Design the lid of a small racing quadcopter's cage. It closes the box over the electronics and comes off for service. From the cage's middle, it is screwed to four M3 threaded posts at 16.7 mm to each side and 22.1 mm fore and aft, and to two M3 standoffs at 8.3 mm to each side and 24 mm aft. Two upright camera plates, 1.5 mm thick and centred 10.25 mm to each side, need locating by their 4 mm long tabs, 21.7 mm ahead. From 26.8 mm ahead these plates rise 2 mm above the lid's underside, so where the lid lies on them it must end short of that. An antenna and the battery lead must pass through, a 15 mm strap may hold the battery on top, and the 20 x 20 mm M2 electronics pattern is repeated here. The side rails' inner faces are 13.3 mm off centre. Bare leads must not short on it. The yearly need is 1,000.

With leads passing through and lying on it, the lid should insulate, so it is routed from 2 mm phenolic laminate. All openings are cut through from one side in one set-up.

A hexagon 9 mm across flats, 3.8 mm behind the middle, passes the antenna. A chevron behind it passes the battery lead. Their inside corners have a radius of 0.8 mm, which a small cutter can leave. Diamond openings take cable ties.

The strap slots, 16 x 1.6 mm, stand 12.3 mm off centre, just inside the rails. A 15 mm strap between them reaches 7.5 mm behind the middle and leaves less than 2 mm of the hexagon free, so the lid cannot pass the antenna while a battery is strapped on top. Moving the hexagon would not help: a battery some 70 mm long and 35 mm wide reaches 35 mm behind the middle, past the lid's end at 28.2 mm, and covers the chevron and all else between the rails. The antenna and the battery's lead must then leave the cage at its open tail, through the 12.1 mm between the two 4.5 mm standoffs. The brief wants both to pass through the lid, and no opening in it can do that under a battery. The lead engineer must therefore choose: accept the way out at the tail, which needs no other part, or keep the battery off the lid. Six 3.1 mm holes locate the lid closely on its screws. The camera tabs enter slots 1.6 mm wide, which leaves 0.1 mm across the 1.5 mm sheet. The slots are 5.3 mm long, so that their round ends clear the tab's corners. At 5.1 mm they would do so by only 0.01 mm: sheet over 1.52 mm thick would jam there, and so would a tab routed 0.06 mm too long. At 5.3 mm, sheet of 1.55 mm enters with 0.1 mm to spare along the tab, and the sheet for the camera plates must be sorted to that limit. These plates have tabs in the cage's floor too, whose designer is asked to make its slots 5.3 mm long as well. At 1.5 mm the tabs still locate the plates within 0.13 mm fore and aft.

The part in CadQuery (millimetres):

```python
"""Top plate. x and y count from the cage's middle, with the nose toward -y; z counts up from the plate's underside."""

import math
import cadquery as cq

DIAGONAL = 200
SPREAD = 45  # arms to the centre line
REACH = 95.5  # station of the motor axis
MOTOR_X = REACH * math.sin(math.radians(SPREAD))
MOTOR_Y = math.sqrt((DIAGONAL / 2) ** 2 - MOTOR_X**2)
CROSSING = MOTOR_Y - REACH * math.cos(math.radians(SPREAD))
M3_FIT = 3.1  # holes that locate their piece on its screws
M2_CLOSE = 2.2  # ISO 273 fine
PLAY = 0.1  # between a camera plate's sheet and its slot
PLATE_T = 2
WAIST = (15.4, 10.3)
HIP, HIP_R = (18.3, 13.3), 3
CORNER = (19.8, 23.5)  # the flank runs from the hip toward this point
FRONT_CORNER_R = 1
PLATE_FRONT = 26  # station at which the plates end over the front arms
POST_SCREW = (16.7, 22.1)
STANDOFF_AT = (8.3, 24)
STACK = 20  # 20 x 20 flight stack, M2
STRAP_X, STRAP_L, STRAP_W = 12.3, 16, 1.6  # for a 15 mm battery strap
OPENING_R = 0.8
ANTENNA_Y, ANTENNA_AF = 3.8, 9
CHEVRON = [(0, 14.2, 0), (5.8, 10.8, OPENING_R), (2.8, 18, OPENING_R), (0, 19.4, OPENING_R)]
END_DIAMOND = [(6.2, 15.7), (9.6, 13.7), (12.7, 16), (9.9, 19.4)]
MID_DIAMOND = [(2.5, -4.3), (5.3, -7.1), (8.3, -4.2), (6.2, -2.1)]
TAIL = [(19.9, 25.6, 3), (12.2, 24.7, 1.5), (10.8, 27.2, 1.5), (7.2, 28.4, 0.8), (5.2, 24.2, 2), (0, 22.6, 12)]
TOP_NOSE = [(0, -19.8, 0), (4.6, -19.8, 4), (8.8, -26.5, 1), (11, -26.5, 1), (12.6, -24.9, 1.5)]
TOP_EAR_X = 15.3
RAIL_R = 2  # a cutter leaves the inside corners of the flank round
CAMERA_W = 19
CAMERA_T = 1.5
CAMERA_X = (CAMERA_W + CAMERA_T) / 2
TAB_SLOT_L, TAB_SLOT_W = 5.3, CAMERA_T + PLAY  # the round ends clear the tab's corners in sheet up to 1.55 thick
TOP_TAB_Y = -21.7


def beside_arm(station, across):
    """Plan position by the rear right arm; station counts along it from the centre line, across square to it and away from the centre line."""
    sin, cos = math.sin(math.radians(SPREAD)), math.cos(math.radians(SPREAD))
    return station * sin + across * cos, CROSSING + station * cos - across * sin


def meet(a, b, c, d):
    """Where the lines ab and cd cross."""
    t = ((c[0] - a[0]) * (d[1] - c[1]) - (c[1] - a[1]) * (d[0] - c[0])) / ((b[0] - a[0]) * (d[1] - c[1]) - (b[1] - a[1]) * (d[0] - c[0]))
    return a[0] + t * (b[0] - a[0]), a[1] + t * (b[1] - a[1])


def both_sides(half):
    """A right half, and its mirror image on the way back."""
    return half + [(-x, y, r) for x, y, r in reversed(half) if x]


def rounded_polygon(corners):
    """A prism of the plate's thickness through corners (x, y, radius)."""
    shape = cq.Workplane("XY").polyline([c[:2] for c in corners]).close().extrude(PLATE_T)
    for x, y, radius in corners:
        if radius:
            shape = shape.edges(cq.selectors.NearestToPointSelector((x, y, PLATE_T / 2))).fillet(radius)
    return shape


def plate_outline(nose, ear_x):
    """Nose, the edge that lies square across the front arm, flank and tail."""
    edge = [(x, -y) for x, y in (beside_arm(PLATE_FRONT, 0), beside_arm(PLATE_FRONT, 1))]
    ear = meet(*edge, (ear_x, 0), (ear_x, 1))
    corner = meet(*edge, (HIP[0], -HIP[1]), (CORNER[0], -CORNER[1]))
    tail = meet(HIP, CORNER, TAIL[0][:2], TAIL[1][:2])
    flank = [(HIP[0], -HIP[1], HIP_R), (WAIST[0], -WAIST[1], RAIL_R), (*WAIST, RAIL_R), (*HIP, HIP_R)]
    corners = both_sides(nose + [(*ear, FRONT_CORNER_R), (*corner, FRONT_CORNER_R)] + flank + [(*tail, TAIL[0][2])] + TAIL[1:])
    return rounded_polygon(corners[1:] if nose[0][1] == nose[1][1] else corners)


POST_SCREWS = [(side * POST_SCREW[0], end * POST_SCREW[1]) for end in (1, -1) for side in (1, -1)]
STANDOFFS = [(side * STANDOFF_AT[0], STANDOFF_AT[1]) for side in (1, -1)]

plate = (
    plate_outline(TOP_NOSE, TOP_EAR_X)
    .pushPoints([(STRAP_X, 0), (-STRAP_X, 0)])
    .slot2D(STRAP_L, STRAP_W, 90)
    .cutThruAll()
    .pushPoints([(CAMERA_X, TOP_TAB_Y), (-CAMERA_X, TOP_TAB_Y)])
    .slot2D(TAB_SLOT_L, TAB_SLOT_W, 90)
    .cutThruAll()
)
for diamond in (END_DIAMOND, MID_DIAMOND):
    for side in (1, -1):
        plate = plate.cut(rounded_polygon([(side * x, y, OPENING_R) for x, y in diamond]))
plate = plate.cut(rounded_polygon(both_sides(CHEVRON)))

antenna_r = ANTENNA_AF / 2 / math.cos(math.radians(30))
antenna = rounded_polygon(
    [
        (antenna_r * math.cos(math.radians(a)), ANTENNA_Y + antenna_r * math.sin(math.radians(a)), OPENING_R)
        for a in range(30, 390, 60)
    ]
)

result = (
    plate.cut(antenna)
    .pushPoints(POST_SCREWS + STANDOFFS)
    .circle(M3_FIT / 2)
    .cutThruAll()
    .rarray(STACK, STACK, 2, 2)
    .circle(M2_CLOSE / 2)
    .cutThruAll()
)
```
